Two of these carry an acrylic water bath on a flat aluminium base, one under each end of the bath's floor; 240 a year. The floor's underside is 27 mm above the base and 320 mm deep, front to back. The bath's end wall stands just outboard and comes down to 15 mm above the base.

Full, the bath puts about 400 N on each support. It runs at 37 °C and soaks up water, so its ends move about 2 mm each way along its length. The base has two 9.5 mm holes under each support, 115 mm to the front and back of its middle, for M5 screws from below that reach 13 mm above the base. They are only tightened to 0.5 N m, so that the bath can slide.

Since the part is to become one with the bath's floor, I make it of the same cast acrylic and cement it on. It then grows with the floor, and the seam isn't sheared.

It is a bar 27 mm high, to fill the gap, 15 mm wide and 290 mm long, which leaves 15 mm free at each end of the floor. The 400 N spreads over 15 × 290 mm, under 0.1 MPa. Two M5 threads, 17 mm deep, are cut straight into the underside at ±115 mm. The screws reach 13 mm in, and at 0.5 N m the acrylic holds them without inserts. The 15 mm width leaves 5 mm of wall on each side of the thread. The underside is flat, so it slides on the base as the bath warms. Routing from sheet gives edges that take cement without crazing.

CAD program (CadQuery, mm):

```python
"""Bath runner."""

import cadquery as cq

FOOT_H, BASE_T = 30, 15
DECK = FOOT_H + BASE_T
BATH_FLOOR = 72
RUNNER_T = 15
RUNNER_L = 290
RUNNER_SCREWS_Y = (-115, 115)
COARSE = {3: 0.5, 4: 0.7, 5: 0.8, 6: 1.0, 8: 1.25, 10: 1.5}


def tap_drill(d, pitch):
    return round((d - pitch) * 10 + 0.01) / 10


def tapped(d, depth):
    """A blind thread, with its tap drill run on three pitches."""
    pitch = COARSE[d]
    core, bore = tap_drill(d, pitch), depth + 3 * pitch
    return (
        cq.Workplane("XZ")
        .polyline([
            (0, 0),
            (d / 2, 0),
            (d / 2, depth),
            (core / 2, depth),
            (core / 2, bore),
            (0, bore + 0.3 * core),
        ])
        .close()
        .revolve(360, (0, 0, 0), (0, 1, 0))
    )


runner = cq.Workplane("XY").box(RUNNER_T, RUNNER_L, BATH_FLOOR - DECK, centered=(True, True, False))
for y in RUNNER_SCREWS_Y:
    runner = runner.cut(tapped(5, 17).translate((0, y, 0)))

result = runner
```
